Cable runs in under a round blade, and fingers must be kept from it on that side. The part wanted is a cover that rides up and down with the blade's carrier. Depths count down from the carrier's top.

- The carrier's back is flat, 54.5 mm wide and 54 mm high. It has two M4 threads 24 mm apart at depth 5.5.
- The blade is 44 mm across, with its axis at depth 41, so its edge comes down to depth 63.
- Round cable of up to 21 mm passes below, centred. Up to 5 mm of jacket stands above the edge.
- The carrier slides between walls 55.5 mm apart.
- A fixed lip behind the right edge leaves 1.7 mm between itself and the carrier's back, and steadies the cover.
- Oil, dust and scraping cable ends are normal.

Yearly need: 4,000.

A flat sheet is enough for the cover itself, so there are no bends: it is laser-cut and tumbled to take off the burrs. Stainless 304 needs no paint, which cable ends would scrape off.

The space in front of the lip is 1.7 mm. A 1.5 mm sheet leaves 0.2 mm to slide. At 53 mm wide it stays 0.75 mm inside each of the carrier's sides and clears the walls, if it is set square before its screws are tightened: the play in their holes would let its lower end swing 1.1 mm sideways.

The sheet is 64.5 mm high, so its skirt ends 1.5 mm below the blade's edge. A straight skirt would catch the jacket, which stands above that edge. An arch of 12 mm radius is cut into it, with its top 7.5 mm over the edge. That passes a 5 mm jacket with 2.5 mm to spare, and the arch is wider than a 21 mm cable. Beside it the skirt stays whole and narrows the way in to the blade. It doesn't keep fingers out alone, though: the arch is 23 mm wide at its foot and open below, so a finger can follow the cable's path to the edge. The cover therefore relies on the inlet plate, which stands 4.2 mm behind it, and two things are asked of that plate's designer.

The first is a feed tube on the plate, of 30 mm bore, so that a bent cable doesn't jam in it, and 115 mm long. The blade's rim comes within 9 mm of the plate's outer face, so the tube's mouth is 124 mm from the blade, where at least 120 mm is needed. Cables lie in the roller's V between 66 and 92 mm above the base; the bore, centred at 79.5 mm, takes in 64.5 to 94.5 mm. Inside it, one opening replaces the plate's feed holes: a 23 mm round, centred at 81.7 mm, that runs down into an 84° point like the V. It keeps thin wire in the middle, and leads a 21 mm cable into the arch and not against the skirt.

The second is that the plate no longer slides, and reaches from 1 to 110 mm above the base. The arch's top never rises above 100 mm, so the plate closes the rest of the way in, below the skirt and through the arch, at every height of the carrier. The cover keeps its shape, but fingers are kept from the blade only with this plate and tube in place. The inlet plate still slides and has no tube yet, and the model below is of the cover alone, so both changes must be made to the plate before the cover is made.

The lower corners are cut off by 5 mm, and the outline's corners are rounded. Two 4.5 mm holes take the M4 screws.

The part in CadQuery (millimetres):

```python
"""Guard. Closes the carrier's back; its skirt covers the blade on the side where the wire runs in."""

import cadquery as cq

M4 = 4
M5 = 5
M6 = 6
CLEAR = {M4: 4.5, M5: 5.2, M6: 6.6}  # clearance holes; this part uses only the one for M4
CARRIER_H = 54
CARRIER_BRIDGE = 11
AXLE_DROP = 41
GUARD_W, GUARD_T, GUARD_CORNER, GUARD_SKIRT = 53, 1.5, 5, 10.5
ARCH_D, ARCH_OVER = 24, 7.5  # an arch in the skirt, so high over the edge that any jacket the blade can slit passes
GUARD_SCREW_X = 12
BLADE_D = 44

arch = (
    cq.Workplane("XY")
    .moveTo(0, ARCH_OVER - ARCH_D / 2 - AXLE_DROP - BLADE_D / 2)
    .circle(ARCH_D / 2)
    .extrude(GUARD_T)
)

guard = (
    cq.Workplane("XY")
    .moveTo(0, -(CARRIER_H + GUARD_SKIRT) / 2)
    .rect(GUARD_W, CARRIER_H + GUARD_SKIRT)
    .extrude(GUARD_T)
    .edges("|Z")
    .edges("<Y")
    .chamfer(GUARD_CORNER)
    .cut(arch)
    .edges("|Z")
    .fillet(GUARD_T)
    .faces(">Z")
    .workplane(origin=(0, 0, 0))
    .pushPoints([(-GUARD_SCREW_X, -CARRIER_BRIDGE / 2), (GUARD_SCREW_X, -CARRIER_BRIDGE / 2)])
    .hole(CLEAR[M4])
)

result = guard
```
